- The lower half of a toy drone's battery case: it holds the cell, and it latches the case in the craft until a thumb frees it.
- Datum: bay front wall on the centre line, at the height of the two rails that carry the case; y toward the open tail, z up.
- Bay: 28 mm wide, roof at z 10.75, tail face at y 57.2. Rails 1.2 mm wide at x ±11.2.
- Belly between the rails: inside at z −0.7, outside at z −1.8, with a window 9 mm wide from y 43.8 to 46.8. Behind it a half-round thumb notch, 8.5 mm in radius and open at the tail, reaches in to y 49.1.
- Pouch cell 25 x 37 x 7 mm; may swell by 0.7 mm. Foam tape 18 x 16 x 1 mm, on the tray's floor from y 12.2 to 28.2, carries it 1 mm clear of the floor.
- Socket at the front: neck 7.4 x 5 mm, flange 9 mm wide, 5 mm deep, centred at z 5.8.
- A lid closes the top.
- Release by a child's thumb, about 5 N at most, hundreds of times.
- 100,000 a year.

The latch sets the design. I make it a tongue of the tray's own floor, in moulded ABS, so there is no spring or extra part.

The tongue is 14 mm wide, 1.4 mm thick and 22.5 mm long. Its barb reaches 0.9 mm into the belly window. With the thumb 21.5 mm from the root and a modulus of 2,300 MPa, 3.9 N lifts the barb clear. Root stress is 3.9 x 21.5 / 4.57 mm³ = 18 MPa, moderate for ABS. The floor is thickened to 1.4 mm for 8 mm ahead of the root, because the 0.9 mm floor would bend with the tongue. The barb's front is a ramp, so the case clicks in by itself.

Ribs box in the cell and stop the socket's flange from being pushed back. The front edges are chamfered by 0.6 mm to enter the bay. Notches for socket and tongue are open at the top, so the mould has no slides.

The part in CadQuery (millimetres):

```python
"""Battery tray. Its floor holds the catch: a tongue whose barb enters the belly's window, and whose end the thumb lifts. Ribs box in the socket and the cell. The brief's datum lies at y = -24.2, z = 14.8 here."""

import math
import cadquery as cq

SIDES = (1, -1)
DRAFT, SHUT_OFF = 1, 3  # degrees, on walls and where steel shuts on steel
LATCH_Y = 21.1
LATCH_WINDOW = (9, 3)
BAY_HALF, BAY_FLOOR, BAY_FRONT = 14, 14.8, -24.2
THIN = 0.9
CASE_HALF, CASE_Y, CASE_Z, CASE_EDGE, CASE_LEAD = BAY_HALF - 0.2, (BAY_FRONT + 0.2, 26), (BAY_FLOOR + 0.05, 25.4), 2.4, 0.6
CATCH_ROOT, CATCH_END, CATCH_W, CATCH_T, CATCH_GAP = 8, 30.5, 14, 1.4, 1
CATCH_BASE, BARB_W, CATCH_BARB, CATCH_PLAY = 8, 8, 13.2, 0.35  # the floor is as thick as the tongue for CATCH_BASE ahead of its root
LID_Z, CASE_FLOOR = CASE_Z[1] - THIN, CASE_Z[0] + THIN
PLUG, PLUG_Z, PLUG_NECK = (9, 3.4, 5), 20.6, 7.4
PLUG_LOW = PLUG_Z - PLUG[2] / 2
SOCKET_DEEP = 5
SOCKET_FLANGE = 2
CELL = (25, 37, 7)
CELL_Y = CASE_Y[0] + SOCKET_DEEP
CELL_RIBS, CELL_PLAY = 10, 0.3


def lean(length, degrees=DRAFT):
    return abs(length) * math.tan(math.radians(degrees))


def bar(size, tip, root, at=(0, 0), draft=DRAFT / 2):
    """A rib, pad or core blade along z, of that size at its tip and growing toward its root."""
    more = lean(root - tip, draft)
    return (
        cq.Workplane("XY", origin=(*at, tip))
        .rect(*size)
        .workplane(offset=root - tip)
        .rect(size[0] + 2 * more, size[1] + 2 * more)
        .loft(ruled=True)
    )


def block(x, y, z):
    return cq.Workplane("XY", origin=(x[0], y[0], z[0])).box(x[1] - x[0], y[1] - y[0], z[1] - z[0], centered=False)


def prism(outline, x):
    """A solid along x, between x[0] and x[1], of an outline (y, z)."""
    return cq.Workplane("YZ", origin=(x[0], 0, 0)).polyline(outline).close().extrude(x[1] - x[0])


def case_body(inset):
    width, length = 2 * (CASE_HALF - inset), CASE_Y[1] - CASE_Y[0] - 2 * inset
    height = LID_Z - CASE_Z[0] - inset
    less = 2 * lean(height, 0.6)
    body = (
        cq.Workplane("XY", origin=(0, sum(CASE_Y) / 2, LID_Z))
        .rect(width, length)
        .workplane(offset=-height)
        .rect(width - less, length - less)
        .loft(ruled=True)
    )
    body = body.faces("<Z").edges("<X or >X").fillet(CASE_EDGE - inset)
    if not inset:
        body = body.faces("<Y").edges("not >Z").chamfer(CASE_LEAD)
    return body


def tray_openings():
    """The gap round the catch, and the notches for the catch's tongue and the socket."""
    wide = CATCH_W + 2 * CATCH_GAP
    cuts = [block(sorted((s * CATCH_W / 2, s * wide / 2)), (CATCH_ROOT, CASE_Y[1] + 1), (CASE_Z[0] - 1, CASE_FLOOR + 0.2)) for s in SIDES]
    return cuts + [bar((wide + 0.1, 3), CASE_FLOOR, LID_Z + 1, (0, CASE_Y[1]), SHUT_OFF), bar((PLUG_NECK + 0.2, 2 * THIN + 0.3), PLUG_LOW, LID_Z + 1, (0, CASE_Y[0]), SHUT_OFF)]


low, hook, base = CASE_FLOOR - CATCH_T, LATCH_Y + LATCH_WINDOW[1] / 2 - CATCH_PLAY, CATCH_ROOT - CATCH_BASE
root, flange, cell_end = CASE_FLOOR - 0.2, CASE_Y[0] + THIN + 0.2 + SOCKET_FLANGE, CELL_Y + CELL[1] + CELL_PLAY


def stop(x, y0, y1, top):
    right, left = [bar((THIN, y1 - y0), top, root, (s * x, (y0 + y1) / 2)) for s in SIDES]
    return right.union(left)


tray = (
    case_body(0)
    .cut(case_body(THIN))
    .union(stop(1.8, CASE_Y[0] + 0.5, CELL_Y - 0.5, PLUG_LOW))  # under the socket
    .union(stop(PLUG_NECK / 2 + 0.1 + THIN / 2, flange, CELL_Y - 0.1, PLUG_Z))  # behind its flange
    .union(stop(CELL_RIBS, CASE_Y[0] + 0.5, CELL_Y - 0.1, PLUG_Z))
    .union(stop(CELL_RIBS, cell_end, CASE_Y[1] - 0.5, PLUG_Z))
    .union(prism([(base - 3, CASE_Z[0]), (base, low), (CATCH_ROOT, low), (CATCH_ROOT, CASE_Z[0])], (-CATCH_W / 2 - CATCH_GAP, CATCH_W / 2 + CATCH_GAP)))
)
for opening in tray_openings():
    tray = tray.cut(opening)

side = [(CATCH_W / 2, CATCH_ROOT), (CATCH_W / 2, CASE_Y[1]), (BARB_W / 2 + 0.5, CATCH_END)]
tongue = cq.Workplane("XY", origin=(0, 0, low)).polyline(side + [(-x, y) for x, y in side[::-1]]).close().extrude(CATCH_T)
tray = (
    tray.union(tongue)
    .union(prism([(hook - 2.4, low), (hook - 0.6, CATCH_BARB), (hook, CATCH_BARB), (hook, low)], (-BARB_W / 2, BARB_W / 2)))
    .union(prism([(CATCH_END - 3, low), (CATCH_END - 1, low - 0.8), (CATCH_END, low - 0.8), (CATCH_END, low)], (-BARB_W / 2, BARB_W / 2)))
)

result = tray
```
